This part turns a small motor's rotation into the 1.6 mm stroke of an air pump's diaphragm.
- Motor shaft: plain, 2 mm across, ending 8 mm from the motor's face.
- The motor's mounting plate covers the first 2 mm from that face. The part, fixed to the shaft beforehand, passes through a 6.1 mm hole in it, offset 0.8 mm from the shaft.
- The pump's acetal connecting rod has a greased eye with a 4.1 mm bore, 2.9 mm thick, centred 10.5 mm from the motor's face.
- Rod force 3.5 N; speed up to 4,300 rpm.
- It must come off again for service.
- 30,000 a year.

Half the stroke is the throw, so the shaft's hole lies 0.8 mm off the crank pin's axis. Body and pin share one axis and are turned together from brass bar, which cuts cleanly and runs well in greased acetal. Only the shaft's hole is off centre, drilled and reamed in a jig.

The body is 6 mm across and just passes the plate's hole. The pin is 4 mm, with 0.1 mm of play in the eye, and 3.7 mm long for an eye of 2.9. A 0.3 mm chamfer leads it in.

The shaft fits with 0.02 mm of play, and an M2 set screw holds it against only 3.5 × 0.8 = 2.8 N mm. The screw enters on the thick side, where the offset leaves 2.8 mm of metal for its thread; the thin side has 1.2 mm.

CAD program (build123d, mm):

```python
"""Eccentric. About the crank pin's axis. It slips onto the motor's shaft, and a set screw holds it."""

from build123d import *

CHAMFER = 0.3
CRANK = 0.8
CRANK_BODY, CRANK_PIN, CRANK_Z, SHAFT_END, SHAFT_HOLE, SET_SCREW_Z = 6, 4, (-3, -8.8, -12.5), -8, 2.02, -5.8
UP = (Align.CENTER, Align.CENTER, Align.MIN)


def outline(corners, inset=0):
    with BuildSketch() as shape:
        Polygon(*[c[:2] for c in corners], align=None)
        for x, y, radius in (c for c in corners if len(c) > 2 and c[2]):
            fillet(shape.vertices().sort_by_distance((x, y))[0], radius)
        if inset:
            offset(amount=-inset, kind=Kind.INTERSECTION)
    return shape.sketch


def turned(*profile, axis=Axis.Z):
    """A solid of revolution from its half section in the XZ plane."""
    with BuildPart() as part:
        with BuildSketch(Plane.XZ):
            add(outline(profile))
        revolve(axis=axis)
    return part.part


body, pin, (top, shoulder, end) = CRANK_BODY / 2, CRANK_PIN / 2, CRANK_Z
with BuildPart() as eccentric:
    add(turned((0, end), (pin - CHAMFER, end), (pin, end + CHAMFER), (pin, shoulder), (body, shoulder), (body, top), (0, top)))
    with Locations((-CRANK, 0, 0)):
        add(turned((0, SHAFT_END - 1.2), (SHAFT_HOLE / 2, SHAFT_END - 0.6), (SHAFT_HOLE / 2, top), (0, top)), mode=Mode.SUBTRACT)
    with Locations(Pos(-CRANK, 0, SET_SCREW_Z) * Rot(0, 90, 0)):
        Cylinder(1, CRANK_BODY, align=UP, mode=Mode.SUBTRACT)  # M2

result = eccentric.part
```
